- Job: keep large flat cover sheets, 1.9 thick, from drumming and bowing when people passing between machines lean on them.
- One part serves four kinds of cover, always upright at mid-height:
  - front panel for an opening 711 × 784: one, in the middle. Ribs along its upper and lower edges leave 694 between them;
  - side and rear panels for openings 884 high: two each, 220 either side of the middle;
  - door 706 × 779: one, 171 from the middle toward the lock. The door's folded edges stand 15.1 behind its sheet, and the lock's hole ends 44 from this part's centre line.
- Behind the rear panel, a rib on the hot air duct stands 28.6 from the sheet.
- No screws or holes may show on the outside.
- Outdoors, up to 45 °C. 800 a year.

One rib has to suit every cover, so the tightest place sets each size. The length of 680 fits between the front panel's edge ribs with 7 mm to spare at each end.

I fold it to a hat from 1.52 mm DC01, which spot welds readily to the covers and is painted with them. The two feet give a row of welds on each side, and the closed shape they make with the sheet also resists twisting.

Depth does the work. Crown and feet alone give 61 × 6.1² + 49 × 7.2² ≈ 4800 mm⁴. The 440 mm strip of sheet that one rib serves has 440 × 1.9³ / 12 = 250 mm⁴.

The hat is 14.8 deep, so it stays within the door's edges and 13.8 mm away from the duct's rib. Over its feet it is 72 wide, which leaves 8 mm to the lock's hole. The feet are folded first, while the press can still reach them.

The part in CadQuery (millimetres):

```python
"""Stiffener."""

import cadquery as cq

THIN = 1.52
STIFFENER_L = 680
STIFFENER_W = 40
STIFFENER_H = 14
STIFFENER_FOOT = 16

crown, heel, toe = -STIFFENER_H, STIFFENER_W / 2, STIFFENER_W / 2 + STIFFENER_FOOT
inner, outer = heel - THIN / 2, heel + THIN / 2

part = (
    cq.Workplane("XZ")
    .polyline([
        (-toe, 0),
        (-inner, 0),
        (-inner, crown + THIN / 2),
        (inner, crown + THIN / 2),
        (inner, 0),
        (toe, 0),
        (toe, -THIN),
        (outer, -THIN),
        (outer, crown - THIN / 2),
        (-outer, crown - THIN / 2),
        (-outer, -THIN),
        (-toe, -THIN),
    ])
    .close()
    .extrude(STIFFENER_L / 2, both=True)
)

# inside of each bend, then outside
part = (
    part.edges("|Y and (not >Z) and (not <Z)")
    .filter(lambda e: abs(e.Center().x) < toe - THIN)
    .fillet(THIN)
)
part = (
    part.edges("|Y and (>Z or <Z)")
    .filter(lambda e: abs(e.Center().x) < toe - THIN)
    .fillet(2 * THIN)
)

result = part
```
